A turning radar hangs under the drone, and this part is its fixed root. Datum: the mounting face, z down along the radar's axis.

- Bracket above: four M4 screws on a 52 mm circle at 45°, reaching z 6.5.
- Cover: 138 mm across, rim at z 3.5, held by M3 x 6 screws through 3 mm ears on a 148 mm circle at 45°. It seals inward on an O-ring, 132 x 2 mm, at z 4.7; the cover's bore there is 135.2 mm.
- Motor housing: 2.5 mm deck, upper face at z 22.5, M3 x 8 screws on a 108 mm circle, at 60°, 180° and 300°.
- Circuit board at z 14: M3 x 8 on a 70 mm circle, same angles, with an 18 mm centre hole.
- A fixed power coil sits at z 43 on the axis.
- Cable grommet: 10 mm hole at (47, 0), for a 2.5 mm wall.

The radar weighs about 0.7 kg; landings reach 3 g. Mist and rain. 10,000 a year.

Ten posts and bosses, a column and a sealing rim stand on one plate. Die casting in A380 forms them together, and only the threaded holes are drilled. The load is small, 0.7 kg x 3 g = 21 N, so thin walls do.

The floor is 2.5 mm thick, which suits the grommet, and the rim is 3.5 mm for the cover's screws in four ears. Inside the cover a ring wall rises to z 11, 132 mm across. The O-ring sits round it in a 1.6 mm gap, so its 2 mm cord is squeezed by a fifth.

Posts end at the deck's and board's heights, tapped M3. Four bosses are tapped M4 to 7.5 mm from the mounting face but closed inside, so the bracket's screws open no path for water.

A tapered column rises through the board's centre hole and carries the coil at z 43. It is hollow from the mounting side, to avoid thick metal, and has a closed top.

CAD program (CadQuery, mm):

```python
"""Radar base."""

import math
import cadquery as cq

DRAFT = 1
RADAR_D = 138
RADAR_CIRCLE = 52
RADAR_PORT = (47, 0)
DECK_Z = 25
RADAR_BOARD_Z = 14


def polar(radius, degrees):
    return radius * math.cos(math.radians(degrees)), radius * math.sin(math.radians(degrees))


def circle_of(d, count, start=0):
    return [polar(d / 2, start + 360 * k / count) for k in range(count)]


def revolved(*profile):
    """Revolves a polygon of (radius, height) points about Z."""
    return cq.Workplane("XZ").polyline(profile).close().revolve(360, (0, 0), (0, 1))


def boss(d, z0, z1, at, draft=DRAFT):
    return cq.Workplane("XY", origin=(0, 0, z0)).pushPoints(at).circle(d / 2).extrude(z1 - z0, taper=draft)


TAP_DRILL = {3: 2.5, 4: 3.3, 5: 4.2, 6: 5}
TAP_RUNOUT = 2


def tapped(d, mouth, end, at):
    """A blind tapped hole with its run-out and drill point."""
    r, way = TAP_DRILL[d] / 2, math.copysign(1, end - mouth)
    hole = revolved(
        (0, mouth),
        (d / 2, mouth),
        (d / 2, end),
        (r, end),
        (r, end + way * TAP_RUNOUT),
        (0, end + way * (TAP_RUNOUT + 0.6 * r)),
    ).val()
    return cq.Workplane("XY").pushPoints(at).eachpoint(lambda loc: hole.moved(loc))


RADAR_SCREWS = circle_of(RADAR_CIRCLE, 4, 45)
RADAR_EARS, RADAR_POSTS, RADAR_BOARD_HOLES = circle_of(RADAR_D + 10, 4, 45), circle_of(108, 3, 60), circle_of(70, 3, 60)
SEAL_D = 132
BASE_T = 3.5
COIL_Z = 43

machined = True

r = SEAL_D / 2
base = revolved(
    (4.4, 0),
    (RADAR_D / 2, 0),
    (RADAR_D / 2 - 0.1, BASE_T),
    (r + 0.06, BASE_T),
    (r - 0.06, 10),
    (r - 0.8, 11),
    (r - 2.4, 11),
    (r - 2.8, BASE_T - 1),
    (8, BASE_T - 1),
    (6.5, COIL_Z),
    (0, COIL_Z),
    (0, COIL_Z - 3),
    (3.4, COIL_Z - 3),
)

ear = (
    cq.Workplane("XY", origin=(RADAR_D / 2 + 2.25, 0, 0))
    .placeSketch(cq.Sketch().rect(14.5, 10).vertices().fillet(3))
    .extrude(BASE_T, taper=DRAFT)
)
for k in range(4):
    base = base.union(ear.rotate((0, 0, 0), (0, 0, 1), 45 + 90 * k))

# land for the gate
land = (
    cq.Workplane("XY", origin=((r + RADAR_D / 2 + 0.1) / 2, 0, 0))
    .rect(RADAR_D / 2 + 0.1 - r, 10)
    .extrude(BASE_T, taper=0.5)
)

base = (
    base.union(land)
    .union(boss(8.4, 1, DECK_Z - 2.5, RADAR_POSTS, 1.5))
    .union(boss(7.5, 1, RADAR_BOARD_Z, RADAR_BOARD_HOLES, 1.5))
    .union(boss(9, 1, 12, RADAR_SCREWS, 1.5))
    .cut(boss(10, 0, BASE_T, [RADAR_PORT], 0))
)

if machined:
    base = (
        base.cut(tapped(4, 0, 7.5, RADAR_SCREWS))
        .cut(tapped(3, DECK_Z - 2.5, DECK_Z - 10, RADAR_POSTS))
        .cut(tapped(3, RADAR_BOARD_Z, RADAR_BOARD_Z - 7.5, RADAR_BOARD_HOLES))
        .cut(boss(3, 0, BASE_T, RADAR_EARS, 0))
    )

result = base
```
